An air cylinder brakes its piston by trapping air, which leaves through a small hole. This part throttles that hole and is set with a screwdriver. Depths count from the outer face of the cap.
- The cap's hole: 7 mm bore from 3 to 9.5 deep, M5 x 0.5 thread from 9.5 to 17.5, then 4.5 mm bore to 22.5. There a 2.5 mm hole begins, and its edge is the valve seat.
- A stop ring with a 5 mm hole fills the first 3 mm. The part must not pass it, nor stand out of the face when fully open.
- It must shut completely, open by 2 mm, and keep its setting under vibration.
- An O-ring 4.5 x 1.5 seals it against peaks of 34 bar.
- -10 to +80 °C, filtered air.
- 10,000 a year.

Fine setting needs a slim cone on a fine thread. The cone grows from 1.6 to 3.4 mm over 4 mm and is 2.5 mm across where it meets the seat. One turn, 0.5 mm, opens about 0.8 mm².

I turn it from free-cutting brass C360, with cone, thread and head in one chucking so that the cone runs true. The slot, 1 mm wide and 1.2 mm deep, is milled after.

With the cone shut, the full thread ends 1.5 mm short of the tapped depth, so the cone seats before the thread binds. The 6.8 mm head carries the O-ring in a groove 4.6 mm across. That squeezes the cord from 1.5 to 1.2 mm, which seals and also holds the setting by friction. The head can't pass the ring's 5 mm hole, but the 4.6 mm stem can. Fully open, the stem's end is still 0.5 mm below the face.

The part in CadQuery (millimetres):

```python
"""Cushion needle. z = 0 where its cone meets the seat, which is 22.5 mm deep in the cap; +z points out toward the cap's outer face."""

import cadquery as cq

NEEDLE_THREAD = (5, 0.5)
NEEDLE_BORE_D = 7
NEEDLE_TIP_D, NEEDLE_SHANK_D, NEEDLE_CONE_L = 1.6, 3.4, 4
NEEDLE_THREAD_Z = (6.5, 12.3)  # with the cone on its seat, the thread is still clear of the tap's run-out
NEEDLE_NECK_D = 4
NEEDLE_HEAD_D, NEEDLE_HEAD_Z = NEEDLE_BORE_D - 0.2, (13.5, 17.5)  # the head clears the unreamed end of its bore
NEEDLE_GROOVE_D, NEEDLE_GROOVE_Z = 4.6, (14.4, 16.5)
NEEDLE_STEM_D, NEEDLE_TOP = 4.6, 20
NEEDLE_SLOT_W, NEEDLE_SLOT_L = 1, 1.2


def turned(points):
    """Turned shape from (diameter, z) points."""
    return cq.Workplane("XZ").polyline([(d / 2, z) for d, z in points]).close().revolve(360, (0, 0), (0, 1))


major, (thread_low, thread_high) = NEEDLE_THREAD[0], NEEDLE_THREAD_Z
(head_low, head_high), (groove_low, groove_high) = NEEDLE_HEAD_Z, NEEDLE_GROOVE_Z
needle = turned([
    (0, -NEEDLE_CONE_L / 2), (NEEDLE_TIP_D, -NEEDLE_CONE_L / 2), (NEEDLE_SHANK_D, NEEDLE_CONE_L / 2), (NEEDLE_SHANK_D, thread_low - 0.8), (major, thread_low),
    (major, thread_high), (NEEDLE_NECK_D, thread_high), (NEEDLE_NECK_D, head_low), (NEEDLE_HEAD_D - 0.6, head_low), (NEEDLE_HEAD_D, head_low + 0.3),
    (NEEDLE_HEAD_D, groove_low), (NEEDLE_GROOVE_D, groove_low), (NEEDLE_GROOVE_D, groove_high), (NEEDLE_HEAD_D, groove_high), (NEEDLE_HEAD_D, head_high),
    (NEEDLE_STEM_D, head_high), (NEEDLE_STEM_D, NEEDLE_TOP), (0, NEEDLE_TOP)])
slot = cq.Workplane("XY", origin=(0, 0, NEEDLE_TOP)).rect(NEEDLE_BORE_D, NEEDLE_SLOT_W).extrude(-NEEDLE_SLOT_L)

result = needle.cut(slot)
```
